A vacuum gripper hangs from a robot's ISO 9409-1-50-4-M6 tool face by this adapter, which also brings in its cable. Taking the tool face as zero, the robot offers a 63 mm spigot, four M6 threads on a 50 mm circle and a 6 mm pin on that circle, 4.3 mm proud, at +x. The gripper's 75 mm top lies 11 mm below, with four M5 screws at x ±17.2, y ±27.6 reaching 9 mm up and a 4.2 mm hole, 6 mm deep, for a 4 mm dowel at x 24.5, y 23, and must fit one way only. In the middle of that lower face a 1.6 mm contact board lies flush, wired to a 5 mm cable in a 7 mm bush that enters along y at x = -40, 5 mm below zero. Loads reach 100 N in any direction, 156 mm below the tool face; 3,000 a year.

100 N at 156 mm is 16 Nm, or about 310 N on the most loaded M6 screw, so the layout is set by fitting everything into 11 mm of height. I mill it from 6061-T6.

A rim rises 3 mm round the robot's spigot and centres the piece; a reamed hole takes the pin. The M6 heads sit in 6.5 mm deep counterbores, 0.5 mm under the lower face, so the gripper lies flat, and 4.5 mm of metal remains under them.

The M5 threads run right through at 32.5 mm radius, into the rim. A reamed 4 mm hole off to one side takes a dowel that lets the gripper on one way round.

A 9.5 mm deep pocket holds the wires and leaves a 1.5 mm roof. Its 1.2 mm ledge carries the contact board flush. The pocket runs as a channel into a 22 mm wide boss, where the cable enters.

The part in OpenSCAD (millimetres):

```openscad
// Coupling.

$fn = 180;
eps = 0.01;

clearance_6 = 6.6;
slip = 0.02;  // a side
board_t = 1.6;

tool_spigot_r = 31.5;
tool_bolt_r = 25;
tool_pin = 6;

dowel_d = 4;
dowel_length = 10;
dowel_gripper = [24.5, 23];

coupling_r = 37.5;
coupling_rim = 3;
coupling_bottom = -11;
coupling_boss_w = 22;
coupling_boss_r = 46;
coupling_cable_x = -40;
coupling_cable_z = -5;
coupling_bush = 7;

// the contact pad is its lid, bedded flush in adhesive
wire_pocket_r = 12;
wire_pocket_channel = 12;
wire_pocket_depth = 9.5;
wire_pocket_ledge = 1.2;
wire_pocket_seat = board_t + 0.15;

gripper_screw = [17.2, 27.6];

coupling_seat = -4.5;
channel_end = coupling_cable_x + (wire_pocket_channel - coupling_bush) / 2;

// a hole down from the origin
module drilled(d, depth) {
    translate([0, 0, -depth]) cylinder(d = d, h = depth + eps);
}

module reamed(d, depth) {
    drilled(d, depth);
    drilled(d - 0.2, depth + 0.5);
}

// children turned over, to cut upwards from the bottom face
module from_bottom(x = 0, y = 0) {
    translate([x, y, coupling_bottom]) rotate([180, 0, 0]) children();
}

module tool_bolts() {
    for (a = [45 : 90 : 315])
        rotate([0, 0, a]) from_bottom(tool_bolt_r) children();
}

module fillet_inner(r) {
    offset(r = -r) offset(delta = r) children();
}

module coupling_outline() {
    corner = 3;
    fillet_inner(6.5) {
        circle(coupling_r);
        hull() {
            for (j = [-1, 1])
                translate([corner - coupling_boss_r, j * (coupling_boss_w / 2 - corner)])
                    circle(corner);
            translate([-coupling_boss_r / 2, -coupling_boss_w / 2])
                square([coupling_boss_r / 2, coupling_boss_w]);
        }
    }
}

module wire_pocket_outline(grow = 0) {
    fillet_inner(4 - grow) {
        circle(wire_pocket_r + grow);
        hull()
            for (x = [0, channel_end])
                translate([x, 0]) circle(wire_pocket_channel / 2 + grow);
    }
}

module wire_pocket(grow, depth) {
    translate([0, 0, coupling_bottom - eps])
        linear_extrude(depth + eps) wire_pocket_outline(grow);
}

difference() {
    translate([0, 0, coupling_bottom])
        linear_extrude(coupling_rim - coupling_bottom) coupling_outline();

    // ISO 9409-1-50-4-M6
    translate([0, 0, coupling_rim]) drilled(2 * (tool_spigot_r + slip), coupling_rim);
    tool_bolts() drilled(clearance_6, -coupling_bottom + eps);
    tool_bolts() drilled(10.5, coupling_seat - coupling_bottom);
    translate([tool_bolt_r, 0, 0]) reamed(tool_pin, 5);

    // the contacts meet one way round only
    from_bottom(dowel_gripper[0], dowel_gripper[1]) reamed(dowel_d, dowel_length / 2);

    for (i = [-1, 1], j = [-1, 1])
        from_bottom(i * gripper_screw[0], j * gripper_screw[1])
            drilled(5, coupling_rim - coupling_bottom + eps);

    wire_pocket(0, wire_pocket_depth);
    wire_pocket(wire_pocket_ledge, wire_pocket_seat);

    // cable entry, from the side of the boss into the channel
    translate([coupling_cable_x, coupling_boss_w / 2 + 3, coupling_cable_z])
        rotate([-90, 0, 0]) drilled(coupling_bush, coupling_boss_w / 2 + 2);
}
```
